- Spring contact that joins one blade of an RJ45 plug to a circuit board.
- Datum: x back from the jack's front face, z up from the board's top.
- Plug: enters from the front, stops at x 9.4, rests at z 3.4. Its blades lie 6.02 ±0.13 above that, 1.02 apart, and each needs 0.98 N.
- Tip guide: slot 0.6 wide, x 9.4 to 10.6, floor at z 7.5.
- Insulating films: one below, x 0.25 to 4.7, top at z 10.58; one above at z 13.25.
- A plastic block between x 11.45 and 15.45 holds the rear part.
- Board: 1.57 thick, plated 0.8 mm hole at x 12.2. The neighbouring contacts use another row of holes.
- Air 0 to 55 °C.
- Eight per jack, 1,600,000 a year.

A straight spring from the block to the blade would be short and stiff, so I send the strip forward under the upper film, round a hook near the mouth and back down as a sloping beam. The beam is 5.7 mm long at 31°, and its free tip already lies in the guide slot.

The hook fills the height between the films: its top is at z 13.2 and its underside at 10.8. Its inside radius is 0.8 mm, two thicknesses, which the bronze can be bent to.

The material is phosphor bronze, 0.4 mm thick, stamped and formed in a progressive die and gold-plated on the reel. The beam is 0.45 mm wide. The hook takes the largest moment and is 0.8 mm wide, still 0.22 mm from its neighbour.

I estimate 0.99 N on the lowest blade, to be tested, since that is hardly above the target.

The tail's diagonal is 0.6 mm, so solder can rise round it. It is pointed and ends 1.03 mm below the board.

The part in CadQuery (millimetres):

```python
"""Short contact."""

from math import cos, radians, sin, tan
import cadquery as cq

JACK_L = 15.75
JACK_H = 13.65
CONTACT_W = 0.45
CONTACT_T = 0.4
CONTACT_R = 0.8
HOOK_X, HOOK_TOP, HOOK_W, HOOK_NECK = 3.2, 13.2, 0.8, (5, 5.5)  # the hook is wide where it bends most, above the plug
RUN_ANGLE, RETURN_L, BEAM_ANGLE, BEAM_L = 4, 1.6, 31, 5.7
TAIL_X, TAIL_L, TAIL_POINT = (12.2, 14.7), 2.6, 0.15  # the tails keep the beams' pitch and don't fan out
HOOK_R = CONTACT_R + CONTACT_T / 2
HOOK_Z = HOOK_TOP - CONTACT_T / 2 - HOOK_R
OUTER_R = CONTACT_R + CONTACT_T


def polar(start, length, angle):
    return (start[0] + length * cos(radians(angle)), start[1] + length * sin(radians(angle)))


tail_x = TAIL_X[0]

# Directions square to the upper run and to the beam
run_up = 90 - RUN_ANGLE
run_down = run_up + 180
beam_up = 90 - BEAM_ANGLE

# Centres of the three bends, and the middle of the beam's tip
hook = (HOOK_X, HOOK_Z)
bend_x = tail_x - HOOK_R
bend = (bend_x, HOOK_Z - (bend_x - HOOK_X) * tan(radians(RUN_ANGLE)))
corner = polar(polar(hook, HOOK_R, run_down), RETURN_L, -RUN_ANGLE)
setback = HOOK_R * tan(radians((BEAM_ANGLE - RUN_ANGLE) / 2))
knee = polar(polar(corner, -setback, -RUN_ANGLE), HOOK_R, run_down)
tip = polar(corner, BEAM_L, -BEAM_ANGLE)

profile = (
    cq.Workplane("XZ")
    # outside of the hook, from the tail to the tip
    .moveTo(tail_x + CONTACT_T / 2, -TAIL_L)
    .lineTo(*polar(bend, OUTER_R, 0))
    .threePointArc(polar(bend, OUTER_R, run_up / 2), polar(bend, OUTER_R, run_up))
    .lineTo(*polar(hook, OUTER_R, run_up))
    .threePointArc(polar(hook, OUTER_R, run_up + 90), polar(hook, OUTER_R, run_down))
    .lineTo(*polar(knee, CONTACT_R, run_up))
    .threePointArc(polar(knee, CONTACT_R, (run_up + beam_up) / 2), polar(knee, CONTACT_R, beam_up))
    .lineTo(*polar(tip, -CONTACT_T / 2, beam_up))
    # inside of the hook, back to the tail
    .lineTo(*polar(tip, CONTACT_T / 2, beam_up))
    .lineTo(*polar(knee, OUTER_R, beam_up))
    .threePointArc(polar(knee, OUTER_R, (run_up + beam_up) / 2), polar(knee, OUTER_R, run_up))
    .lineTo(*polar(hook, CONTACT_R, run_down))
    .threePointArc(polar(hook, CONTACT_R, run_up + 90), polar(hook, CONTACT_R, run_up))
    .lineTo(*polar(bend, CONTACT_R, run_up))
    .threePointArc(polar(bend, CONTACT_R, run_up / 2), polar(bend, CONTACT_R, 0))
    .lineTo(tail_x - CONTACT_T / 2, -TAIL_L)
    .close()
    .extrude(HOOK_W / 2, both=True)
)

plan = (
    cq.Workplane("XY", origin=(0, 0, -TAIL_L))
    .polyline([
        (0, -HOOK_W / 2),
        (HOOK_NECK[0], -HOOK_W / 2),
        (HOOK_NECK[1], -CONTACT_W / 2),
        (JACK_L, -CONTACT_W / 2),
        (JACK_L, CONTACT_W / 2),
        (HOOK_NECK[1], CONTACT_W / 2),
        (HOOK_NECK[0], HOOK_W / 2),
        (0, HOOK_W / 2),
    ])
    .close()
    .extrude(TAIL_L + JACK_H)
)

result = profile.intersect(plan).faces("<Z").edges("|X").chamfer(TAIL_POINT)
```
